Where a hand shear's link meets its crank, a hardened pin of 19.92 mm turns about 110° back and forth at each cut, slowly, under as much as 3.9 kN. The link's eye is steel, 30 mm long and bored 24 H7, with a 4 mm oil hole 10 mm from one end that gets a few drops from a can each week. We want a replaceable bearing between the two with 0.08 mm of play once fitted, for dusty workshops, 600 pieces a year.

Slow rocking, high load and occasional oil suit a plain bronze bush. I turn it from cast CuSn12 tube, as long as the eye.

The outside is 24.04 mm, for a press fit of about 0.04. Pressing closes the bore by about 0.03, so it is turned to 20.03 and ends at 20.00, which gives the 0.08 mm of play without reaming in place.

A 4 mm hole lines up with the eye's. Inside it, a groove 5 wide and 0.5 deep takes the oil all the way round, since a pin that only rocks would not carry it there. The ends are chamfered 0.5 mm to start the pressing.

Less groove and chamfers, 24 mm of length bears: 3,900 / (20 x 24) = 8 N/mm2, light for this bronze.

CAD program (FreeCAD, mm):

```python
"""Crank bush."""

import FreeCAD as App
import Part
from FreeCAD import Vector

OIL_D = 4
OIL_GROOVE, OIL_GROOVE_W, BUSH_EDGE = 0.5, 5, 0.5
EYE_PRESS = 0.04
EYE_BUSH_BORE = 20.03  # pressing closes it by 0.03
EYE_BORE = 24
CRANK_EYE_L = 30
EYE_OIL = 10


def round_tube(d, bore, length):
    return Part.makeCylinder(d / 2, length).cut(Part.makeCylinder(bore / 2, length))


def oiled_sleeve(d, bore, length, oil_at, edge):
    """A turned sleeve along z with an oil hole toward +y."""
    sleeve = round_tube(d, bore, length)
    rims = [e for e in sleeve.Edges if isinstance(e.Curve, Part.Circle)]
    sleeve = sleeve.makeChamfer(edge, rims)
    return sleeve.cut(Part.makeCylinder(OIL_D / 2, d, Vector(0, 0, oil_at), Vector(0, 1, 0)))


length = CRANK_EYE_L

bush = oiled_sleeve(EYE_BORE + EYE_PRESS, EYE_BUSH_BORE, length, EYE_OIL, BUSH_EDGE)
groove = Part.makeCylinder(
    EYE_BUSH_BORE / 2 + OIL_GROOVE, OIL_GROOVE_W, Vector(0, 0, EYE_OIL - OIL_GROOVE_W / 2)
)
bush = bush.cut(groove)

result = bush
Part.show(result)
```
